Folding grip for drawing a 43 kg module out of a rack. One is fitted at each side of the front.
- It turns on two 2 mm pins, on one upright axis 13.5 mm in front of a bracket. The pins sit in slotted posts 100 mm apart.
- Each slot is 2.5 mm wide, with a flat floor 2.75 mm behind the axis. A 3 mm ball stands 0.7 mm proud of the floor, pressed by a 9 N spring.
- Pointing forward, it takes a straight pull of 210 N by one hand.
- Rack screws lie behind it, almost in line with the axis. It must fold outward by 90° to free them, stay put in both positions and stop there.
- Folded, it may reach 57 mm outward from the axis.
- It is used indoors and handled bare, without upkeep.
- 8,000 a year.

A bent rod gives a smooth grip in one piece. Taking the ends as free, the pull bends a 5.5 mm rod to 210 × 100 / 4 / 16.3 = 322 MPa. Bright-drawn 304 yields at 400 MPa or more and needs no paint. A 5 mm rod would reach 428 MPa.

The grip's centre line is 27.5 mm from the pins. That leaves 38 mm for fingers between rod and bracket when it points forward, and 30 mm of reach when folded, well inside the 57 mm.

Each end is milled to a tongue 2.2 mm thick, which has 0.3 mm of play in its slot. Its end and one side lie 2.75 mm from the eye, so one of them rests on the slot floor in each position. The corner between them is rounded to 3 mm and lets the handle turn; the other corner stays square and stops it when it points forward. Two notches 0.7 mm deep, 90° apart, receive the ball.

CAD program (FreeCAD, mm):

```python
"""Handle. The rivets lie on the z axis and the bow points to +x."""

import math

import FreeCAD as App
import Part
from FreeCAD import Vector

HANDLE_SPAN = 100
HANDLE_REACH = 27.5
HANDLE_D = 5.5
HANDLE_R = 10
TONGUE_T = 2.2
TONGUE_L = 5
TONGUE_R = 3
EYE_D = 2.1
HANDLE_SWING = 90
BALL_D, DETENT_DEPTH = 3, 0.7  # a sprung ball in each post holds the handle folded or pointing forward
BOTH = (-1, 1)

r, half = HANDLE_D / 2, HANDLE_SPAN / 2

bend_x, bend_z = HANDLE_REACH - HANDLE_R, half - HANDLE_R
mid = HANDLE_R * math.sqrt(0.5)
path = Part.Wire([
    Part.LineSegment(Vector(-r, 0, half), Vector(bend_x, 0, half)).toShape(),
    Part.Arc(
        Vector(bend_x, 0, half),
        Vector(bend_x + mid, 0, bend_z + mid),
        Vector(HANDLE_REACH, 0, bend_z),
    ).toShape(),
    Part.LineSegment(Vector(HANDLE_REACH, 0, bend_z), Vector(HANDLE_REACH, 0, -bend_z)).toShape(),
    Part.Arc(
        Vector(HANDLE_REACH, 0, -bend_z),
        Vector(bend_x + mid, 0, -bend_z - mid),
        Vector(bend_x, 0, -half),
    ).toShape(),
    Part.LineSegment(Vector(bend_x, 0, -half), Vector(-r, 0, -half)).toShape(),
])
profile = Part.Wire([Part.makeCircle(r, Vector(-r, 0, half), Vector(1, 0, 0))])
handle = path.makePipeShell([profile], True, False)

# A tongue at each end
for s in BOTH:
    for k in BOTH:
        z = s * half + k * (TONGUE_T + r) / 2
        handle = handle.cut(Part.makeBox(2 * TONGUE_L, HANDLE_D, r, Vector(-TONGUE_L, -r, z - r / 2)))

# One corner is rounded to swing; the other is the heel that stops the handle when it points forward
x, y = TONGUE_R - r, r - TONGUE_R
corner = Part.makeBox(HANDLE_D, HANDLE_D, 2 * HANDLE_SPAN, Vector(x - HANDLE_D, y, -HANDLE_SPAN))
corner = corner.cut(Part.makeCylinder(TONGUE_R, 2 * HANDLE_SPAN, Vector(x, y, -HANDLE_SPAN)))

handle = handle.cut(Part.makeCylinder(EYE_D / 2, 2 * HANDLE_SPAN, Vector(0, 0, -HANDLE_SPAN)))
ball_r = r - DETENT_DEPTH + BALL_D / 2
for angle in (90, 90 + HANDLE_SWING):  # notches for the ball
    a = math.radians(angle)
    pos = Vector(ball_r * math.cos(a), ball_r * math.sin(a), -HANDLE_SPAN)
    handle = handle.cut(Part.makeCylinder(BALL_D / 2, 2 * HANDLE_SPAN, pos))
handle = handle.cut(corner)

result = handle
Part.show(result)
```
